This cover closes the bottom of an air cylinder and holds a cam post. All heights are from the cylinder's mounting face, which the cover must not pass.

The body offers an M45 × 1 thread, a shoulder at 6 mm and a 41 mm bore above it, sealed by a 38.5 × 1.5 O-ring. The piston stops on the cover at 12.5 mm with up to 739 N. Its skirt, 32 mm inside, hangs 1.4 mm lower, and the rod's 18 mm hexagon 3.2 mm lower.

The post's foot is 16 mm long, 7.92 mm across its flats and 3 mm thick, with its underside at 1.8 mm. It must slide and rock a little, but not turn. An M12 washer (24 × 13 × 2.5) and a DIN 472 24 × 1.2 circlip keep it down.

Hands on the arm can put 13 N·m through the post, and a blocked swing can press it down with 739 N or pull it up with 880 N. Air at 0.7 MPa arrives from the side, and must reach the rod's hollow end with the piston down. Yearly need: 3,000.

The cover is turned from 6061-T6, with the foot's pocket milled, and anodised. Its lower face lies 0.3 mm inside the mounting face, so it never lifts the clamp off the plate.

A 30 mm boss rises to 12.5 mm as the piston's stop. In it, a 24.1 mm recess takes the rod's end, circlip and washer. Below lies the pocket, 8 mm wide, 21 mm long and 3.2 mm deep: 0.08 mm of room across the flats stops the turn, while 5 mm of spare length lets the post find its own centre. Under it, 1.5 mm of metal takes the post's 739 N at about 100 MPa.

A slot 5 mm wide and 0.4 mm deep crosses the boss, so air reaches the rod's bore while the piston rests on it. The O-ring's groove is 38.7 mm at its floor, which squeezes the cord by 23 per cent. Two 4 mm holes, 32 mm apart, take a pin spanner. It tightens the cover to 40 N·m, three times the 13 N·m that hands can put through the post, and removable thread locker secures the thread, so the post can't unscrew the cover.

The part in build123d (millimetres):

```python
"""Silver cover."""

import math
from types import SimpleNamespace
from build123d import *

SILVER = SimpleNamespace(at=(0, 0), side=64, base=23, barrel=55, height=68, shoulder=0.5, root=0.5,
                         hole=6.6, hole_pitch=50, port_z=12, mouth=16.5, set_screw=False, sloped=True)
BORE = 40  # fine-bored, hard-anodised and greased
STROKE = 26
EDGE, LEAD_IN = 0.3, 0.5  # edge breaks and chamfers
DRILL_POINT = 140
HEAD = 18  # from the bore's roof to the top face
COVER_THREAD = 45
THREAD_LEAD = 0.6  # of the fine threads; these are short, yet bear over 20 times the piston's force
COVER_INSET, COVER_SEAT, SPIGOT_TOP = 0.3, 6, 10.5
SPIGOT_BORE = BORE + 2 * LEAD_IN
SPIGOT_D, BOSS_D = SPIGOT_BORE - 0.1, 30  # the boss's top is the floor, on which the piston stops
COVER_GROOVE_Z, COVER_GROOVE_D, RING_GROOVE_W = 7.4, 38.7, 2
SPANNER_D, SPANNER_DEPTH, COVER_HOLE_PITCH = 4, 4, 32
CLIP_D = 24
CLIP_GROOVE_D = 25.2
CLIP_GROOVE_W = 1.3
CLIP_LIP = 3.5
KEEPER_T = 2.5
KEEPER_ROOM = CLIP_D + 0.1
KEEPER_PLAY = 0.2  # under the circlip's groove, for the thickest washer of the standard
CLIP_SEAT = CLIP_LIP + CLIP_GROOVE_W
KEEPER_SEAT = CLIP_SEAT + KEEPER_PLAY + KEEPER_T
POCKET_L, POCKET_W, POCKET_R, POCKET_DEPTH = 21, 8, 3, 3.2  # keys the post's foot, which can slide along it and rock
VENT_W, VENT_DEPTH = 5, 0.4  # leads the air across the floor, into the rod's bore
PISTON_H = 11.5


def roof_z(v):
    return v.height - HEAD


def floor_z(v):
    """Height of the cover's floor, on which the piston rests when clamped."""
    return roof_z(v) - STROKE - PISTON_H


def point_length(d):
    return d / 2 / math.tan(math.radians(DRILL_POINT / 2))


def turned(outline, mode=Mode.ADD):
    """Revolves an outline of (radius, z) about Z."""
    with BuildSketch(Plane.XZ) as section:
        Polygon(*outline, align=None)
    revolve(section.sketch, Axis.Z, mode=mode)


def groove(d0, d1, z, width):
    """Cuts a square ring groove between two diameters, from z upward."""
    turned([(d0 / 2, z), (d1 / 2, z), (d1 / 2, z + width), (d0 / 2, z + width)], Mode.SUBTRACT)


def drilled(face, d, depth):
    """A blind hole with the drill's point, into a plane whose normal points out of the work."""
    with BuildSketch(Plane(face.origin, x_dir=face.x_dir, z_dir=face.y_dir)) as section:
        Polygon((0, 0), (d / 2, 0), (d / 2, depth), (0, depth + point_length(d)), align=None)
    revolve(section.sketch, Axis(face.origin, face.z_dir), mode=Mode.SUBTRACT)


def bored(face, d, depth):
    """A plain hole or thread into such a plane."""
    with BuildSketch(face) as section:
        Circle(d / 2)
    extrude(section.sketch, -depth, mode=Mode.SUBTRACT)


def rim(part, d, z):
    """The circular edge of that diameter at that height."""
    return [e for e in part.edges().filter_by(GeomType.CIRCLE) if abs(e.radius - d / 2) < 1e-3 and abs(e.arc_center.Z - z) < 1e-3]


v = SILVER

floor = floor_z(v)
with BuildPart() as cover:
    turned([(0, COVER_INSET), (COVER_THREAD / 2, COVER_INSET), (COVER_THREAD / 2, COVER_SEAT), (SPIGOT_D / 2, COVER_SEAT),
            (SPIGOT_D / 2, SPIGOT_TOP), (BOSS_D / 2, SPIGOT_TOP), (BOSS_D / 2, floor), (0, floor)])
    chamfer(rim(cover, COVER_THREAD, COVER_INSET) + rim(cover, COVER_THREAD, COVER_SEAT), THREAD_LEAD)
    groove(COVER_GROOVE_D, SPIGOT_BORE, COVER_GROOVE_Z, RING_GROOVE_W)
    # Room for the post's keeper and circlip, and under it the pocket for the post's foot
    bored(Plane.XY.offset(floor), KEEPER_ROOM, KEEPER_SEAT)
    groove(CLIP_D, CLIP_GROOVE_D, floor - CLIP_SEAT, CLIP_GROOVE_W)
    chamfer(rim(cover, SPIGOT_D, SPIGOT_TOP) + rim(cover, BOSS_D, floor) + rim(cover, KEEPER_ROOM, floor), EDGE)
    with BuildSketch(Plane.XY.offset(floor - KEEPER_SEAT)):
        RectangleRounded(POCKET_W, POCKET_L, POCKET_R)
    extrude(amount=-POCKET_DEPTH, mode=Mode.SUBTRACT)
    chamfer(cover.edges(Select.LAST).group_by(Axis.Z)[-1], EDGE)
    with BuildSketch(Plane.XY.offset(floor)):
        SlotCenterToCenter(BOSS_D, VENT_W)
    extrude(amount=-VENT_DEPTH, mode=Mode.SUBTRACT)
    for x in (-COVER_HOLE_PITCH / 2, COVER_HOLE_PITCH / 2):
        drilled(Plane((x, 0, COVER_INSET), x_dir=(1, 0, 0), z_dir=(0, 0, -1)), SPANNER_D, SPANNER_DEPTH)

result = cover.part
```
